Your part joins a sampling needle to the arm that moves it. Use the needle's axis and the height of the arm's axis as datums.

- Arm: 7 mm round, coming from the rear. It ends 20 mm behind the needle. Its last 10 mm have a flat underneath, 2 mm below the axis, which ends in a square shoulder. Flat and shoulder are what set the needle plumb.
- Needle sleeve: a spigot of 10.96 mm, 13 mm long, under a 20 mm flange that seats at height 7.5 mm.
- Guide screw: a 4 mm shoulder, 13.5 mm behind the needle, slides up and down. Its 6 mm head stops at height 7.5 mm.
- An air tube passes 15 mm in front of the needle and needs a guide loop fixed to your part's side.
- A wall stands 35 mm behind the needle.

Piercing pushes the needle up with 30 N. The needle must come out for replacement. Solvent drips are normal. 300 a year.

Squareness between arm and needle matters most, so the arm's slot and the sleeve's seat are milled in the same set-up. The block is stainless 303, 20 mm wide, 40 mm long and 13 mm high, which matches the spigot.

The sleeve sits in an 11 mm bore, held by an M3 set screw from the side. The same cross hole takes the tube loop's screw on the other side.

The arm lies in a slot 7.05 mm wide, whose floor meets its flat. The block's rear face butts against the arm's shoulder. Behind the guide screw the top is cut down to 0.3 mm below the arm's crown, so a clamp plate presses on the arm and not on the block. Two M2.5 threads hold the plate. 30 N at the needle tips the block about the arm's end, 20 mm away. The screws sit 4 mm behind that end and share 150 N, well within their reach.

A 4.3 mm hole guides the shoulder screw. The front corners are chamfered by 4 mm.

The part in FreeCAD (millimetres):

```python
"""Needle holder. x and y run from the needle's axis, y to the rear; the arm's axis lies at z = 255.5, so the brief's height 7.5 is z = 263."""

import FreeCAD as App
import Part
from FreeCAD import Vector

X, Z = Vector(1, 0, 0), Vector(0, 0, 1)
LEAD_IN = 0.4
ARM_Z = 255.5
HOLDER_HALF, HOLDER_Y, HOLDER_Z, HOLDER_CHAMFER, HOLDER_STEP_Y, HOLDER_SCREW_Z = 10, (-10, 30), (250, 263), 4, 17, 256.5
ARM_D = 7
ARM_FLAT = 2
CLAMP_GAP = 0.3
CLAMP_SCREWS = [(-6.75, 24), (6.75, 24)]
SLEEVE_SPIGOT = 11
ARM_SLOT = ARM_D + 0.05
ARM_SLOT_R = 2.6
GUIDE_Y = 13.5
GUIDE_HOLE = 4.3


def block(x, y, z):
    """A box between three pairs of limits."""
    return Part.makeBox(x[1] - x[0], y[1] - y[0], z[1] - z[0], Vector(x[0], y[0], z[0]))


def holes(d, points, way, depth):
    """Round holes from each point along a way."""
    return [Part.makeCylinder(d / 2, depth, Vector(*p), way) for p in points]


def seats(d, points, way, depth):
    """Reamed or bored holes, with a lead-in at the first mouth."""
    lead_ins = [Part.makeCone(d / 2 + LEAD_IN, d / 2, LEAD_IN, Vector(*p), way) for p in points]
    return holes(d, points, way, depth) + lead_ins


(front, rear), (low, high), h, c = HOLDER_Y, HOLDER_Z, HOLDER_HALF, HOLDER_CHAMFER
corners = [(c - h, front), (h - c, front), (h, front + c), (h, rear), (-h, rear), (-h, front + c)]
outline = Part.makePolygon([Vector(x, y, low) for x, y in corners + corners[:1]])
piece = Part.Face(outline).extrude(Z * (high - low))

piece = piece.cut(block((-h, h), (HOLDER_STEP_Y, rear), (ARM_Z + ARM_D / 2 - CLAMP_GAP, high)))

slot = block((-ARM_SLOT / 2, ARM_SLOT / 2), (HOLDER_STEP_Y, rear + 5), (ARM_Z - ARM_FLAT, high))
slot = slot.makeFillet(ARM_SLOT_R, [e for e in slot.Edges if e.BoundBox.ZLength > 1])
piece = piece.cut(slot)

tools = seats(SLEEVE_SPIGOT, [(0, 0, high)], -Z, high - low)
tools += holes(3, [(-h, 0, HOLDER_SCREW_Z)], X, 2 * h)
tools += holes(2.5, [(x, y, low) for x, y in CLAMP_SCREWS], Z, high - low)
tools += holes(GUIDE_HOLE, [(0, GUIDE_Y, low)], Z, high - low)
for tool in tools:
    piece = piece.cut(tool)

result = piece.removeSplitter()
Part.show(result)
```
